Two heat sinks in a network module lose their cooling air upwards. Close the space above them. x runs from the module's middle, y back from its face, z up from the top of the circuit card in front.

The sinks fill x -175 to -105 and -85 to -15, y 269 to 367, up to z = -2. Air crosses along x. M3 threads wait at (-175, 247) and (12, 247), under the front card, and at (-175, 376) and (23, 373), on spacers that end at z = 0.

The front card ends at y = 253.5; sockets stand on it from x = -165.5 to 5.8, back to y = 251. A second card at the same level starts at x = 19, or at x = 29.5 behind y = 366.5. Connectors start at y = 388.5, and the chassis at x = -183. The next module is 14 mm above. Indoors, 40 °C air, 20,000 a year.

A flat sheet at z = 0 does the job. It lies 2 mm over the fins, so air that enters them from the side can rise only 2 mm above them.

It is galvanised DX51D, 0.91 mm thick, pierced, dimpled and blanked from coil. There are no bends and no later plating.

The outline follows the neighbours. Between the sockets' ends the front edge stops at y = 254, half a millimetre behind the card. Two tongues reach forward beside the sockets to y = 241 and lie on the card at its screws. On the right the sheet ends at x = 18, 1 mm from the second card, and steps out to 28.5 behind that card's corner to reach the last screw. The rear edge is at y = 383, clear of the connectors.

The four holes are 3.8 mm for M3, which allows for position errors between card and spacers. Two round dimples, 1.5 mm deep, lie between the sinks in x, so they do not touch the fins.

CAD program (FreeCAD, mm):

```python
"""Fabric cover."""

import FreeCAD as App
import Part
from FreeCAD import Vector

BOARD_HALF = 181
ROUTING_REAR = 253.5
FORWARDING_LEFT = 19
COVER_T, COVER_REAR, COVER_HOLE, DIMPLES, DIMPLE = 0.91, 383, 3.8, [(-96, 276), (-96, 364)], (10.5, 1.5)
COVER_FRONT_SCREWS, COVER_REAR_SCREWS = [(-175, 247), (12, 247)], [(-175, 376), (23, 373)]

left, right, front = -BOARD_HALF - 1, FORWARDING_LEFT - 1, ROUTING_REAR + 0.5
points = [(left, 241), (-169, 241), (-169, front), (6.5, front), (6.5, 241), (right, 241), (right, 367.5), (28.5, 367.5),
          (28.5, COVER_REAR), (left, COVER_REAR)]
outline = Part.makePolygon([Vector(x, y, 0) for x, y in points + points[:1]])
cover = Part.Face(outline).extrude(Vector(0, 0, COVER_T))
cover = cover.makeFillet(3, [e for e in cover.Edges if e.BoundBox.ZLength > COVER_T / 2])
holes = [Part.makeCylinder(COVER_HOLE / 2, COVER_T + 2, Vector(x, y, -1)) for x, y in COVER_FRONT_SCREWS + COVER_REAR_SCREWS]
cover = cover.cut(Part.makeCompound(holes))

dimples = Part.makeCompound([
    Part.makeCone(DIMPLE[0] / 2, DIMPLE[0] / 2 + DIMPLE[1], DIMPLE[1], Vector(x, y, -DIMPLE[1])) for x, y in DIMPLES
])
cover = cover.fuse(dimples).cut(dimples.translated(Vector(0, 0, COVER_T))).removeSplitter()

result = cover
Part.show(result)
```
